- Joins the upper eye of a motorcycle rear shock to the frame's cross-member.
- Datum: the axis of the eye's M10 bolt.
- Eye: 35 mm across, 29 mm wide, on a sleeve 30 mm long that the bolt clamps. It rocks by about 1°.
- Frame side: an M14 stud on the shock's axis, square to the bolt. The bracket's outer face is 30 mm from the datum and rests on a 28 mm washer.
- The stud is pressed in from the eye's side by a 14.4 mm knurled neck. Its head is 4.5 mm thick, 26 mm long and trimmed to 20 mm along the bolt's direction.
- The shock widens to a 53 mm collar 24 mm below the datum.
- Load: 8 kN toward the frame.
- Road spray and salt.
- 20,000 a year.

A U of bent strip does this job with one blank and two bends. I use 5 mm steel S355MC, blanked with its bolt holes in one stroke, then bent and zinc plated.

The ears stand 30 mm apart to clamp the sleeve. An inside bend radius of 5 mm leaves a flat of 20 mm between the bends, just what the stud's trimmed head needs. The inner face lies 25 mm from the bolt. Eye radius and stud head take 17.5 + 4.5 = 22 mm, so 3 mm stays free.

Each ear carries 4 kN. Its middle is 17.5 mm from the stud's axis. The washer reaches out to 14 mm, but the outside of the bends curves away from it at 10 mm, so the back bends over a 7.5 mm lever. The weakest section is at the stud's hole, where about 30 mm of the 44 mm wide back remains: 4,000 × 7.5 / 124 mm³ = 242 MPa. Mild steel S235 yields at 235 MPa, so it would start to yield at full load. That is why the strip is S355MC: it yields at 355 MPa, 1.5 times the stress, and takes the 5 mm bend.

The ears narrow to 34 mm with round ends and stop 7 mm short of the collar. The stud's hole is 14.25 mm, so the knurl bites. It is pierced after bending, as its edge is only 3 mm from the bends and they would pull it oval.

The model, in CadQuery:

```python
"""Bracket, of S355MC strip. The eye's bolt lies on the z axis, and x points up to the frame."""

import cadquery as cq

MOUNT_GAP, MOUNT_HOLE = 30, 10.2  # motorcycle shock mount for an M10 bolt
BRACKET_T, BRACKET_BEND, BRACKET_BACK, BRACKET_W, EAR_D, EAR_L, BRACKET_CORNER = 5, 5, 30, 44, 34, 14, 2.4
STUD_HOLE = 14.25


def bracket_outline(end):
    """One ear, from its hole to x = end."""
    return (
        cq.Workplane("XY")
        .moveTo(0, -EAR_D / 2)
        .lineTo(EAR_L, -EAR_D / 2)
        .lineTo(EAR_L, -BRACKET_W / 2)
        .lineTo(end, -BRACKET_W / 2)
        .lineTo(end, BRACKET_W / 2)
        .lineTo(EAR_L, BRACKET_W / 2)
        .lineTo(EAR_L, EAR_D / 2)
        .lineTo(0, EAR_D / 2)
        .threePointArc((-EAR_D / 2, 0), (0, -EAR_D / 2))
        .close()
        .extrude(MOUNT_GAP, both=True)
        .edges("|Z")
        .filter(lambda e: abs(e.Center().x - EAR_L) < 1e-4)
        .fillet(BRACKET_CORNER)
    )


inside = (
    cq.Workplane("XY")
    .box(2 * (BRACKET_BACK - BRACKET_T), 2 * BRACKET_W, MOUNT_GAP)
    .edges("|Y")
    .fillet(BRACKET_BEND)
)

bracket = (
    cq.Workplane("XY")
    .box(2 * BRACKET_BACK, 2 * BRACKET_W, MOUNT_GAP + 2 * BRACKET_T)
    .edges("|Y")
    .fillet(BRACKET_BEND + BRACKET_T)
    .cut(inside)
    .intersect(bracket_outline(BRACKET_BACK + 1))
    .cut(cq.Workplane("XY").circle(MOUNT_HOLE / 2).extrude(MOUNT_GAP, both=True))
    .cut(cq.Workplane("YZ").circle(STUD_HOLE / 2).extrude(BRACKET_BACK + 1))
)

result = bracket
```
